An infrared range sensor looks out through an opening in a robot's plastic shell. This part frames the opening and holds the sensor behind it.

Datum: centre of the opening, on the shell's inner face.

- Opening: 44 by 20 with round ends, in a wall of 2.65 or 3.
- Sensor: case 29.5 by 13, reaching 12 ahead of its mounting ears. Ears 44.5 by 7.5 overall and 1.5 thick, with screw holes 37 apart. A plug sits at the back.
- Two lenses, 7 across and 19 apart, need a clear view. The sensor can't measure nearer than 40 mm, so its face should lie behind the shell's surface.
- No screws may show outside.
- White; dry indoor use.
- 180 a year.

Frame, funnel and sensor mount are one small piece here. It has a hollow that narrows from the front and a pocket from the back, so I print it in nylon powder and paint it.

The nose is 43.5 by 19.5, which leaves 0.25 all round in the opening. It is 2.65 long: flush in the thinner wall and 0.35 sunk in the thicker one. Behind the shell a flange 2 thick reaches 4 beyond the opening, and this is what gets bonded. Nothing shows outside.

The funnel narrows to a height of 8 at a depth of 4, just over the lenses' 7. There the pocket begins, 30.2 by 13.6 for the case. The ears seat at a depth of 17, which puts the sensor's face 5 behind the shell's inner face, so part of its blind 40 mm lies inside the robot. Two 2.3 mm holes, 37 apart and 10 deep, take tapping screws from behind, so a sensor can be changed without touching the bond.

CAD program (build123d, mm):

```python
"""Sensor bezel."""

from build123d import *

PANEL_WALL = 2.65
PORT_L = 44
PORT_W = 20
UP = (Align.CENTER, Align.CENTER, Align.MIN)


def pair(place, width, z=0):
    return [place * Pos(i * width / 2, 0, z) for i in (-1, 1)]


BEZEL_DEPTH, RANGER_HOLES = 17, 37


def rod(places, d, top, bottom, mode=Mode.ADD):
    """A boss of diameter d along each place's z axis."""
    with Locations(*[place * Pos(0, 0, bottom) for place in places]):
        Cylinder(d / 2, top - bottom, align=UP, mode=mode)


def drill(places, d, top, bottom):
    rod(places, d, top, bottom, Mode.SUBTRACT)


def block(size, place=(0, 0, 0), align=UP, mode=Mode.ADD):
    with Locations(place):
        Box(*size, align=align, mode=mode)


def port_outline(grow=0):
    with BuildSketch() as port:
        SlotOverall(PORT_L + 2 * grow, PORT_W + 2 * grow)
    return port.sketch


with BuildPart() as bezel:
    extrude(port_outline(-0.25), amount=PANEL_WALL)
    extrude(port_outline(4), amount=-2)  # bonded behind the shell
    extrude(port_outline(1), amount=-BEZEL_DEPTH)
    loft([Pos(0, 0, PANEL_WALL) * port_outline(-1.3), Pos(0, 0, -4) * port_outline(-6)], mode=Mode.SUBTRACT)
    block((30.2, 13.6, BEZEL_DEPTH - 4), (0, 0, -BEZEL_DEPTH), mode=Mode.SUBTRACT)
    drill(pair(Pos(0, 0, -BEZEL_DEPTH), RANGER_HOLES), 2.3, 10, 0)

result = bezel.part
```
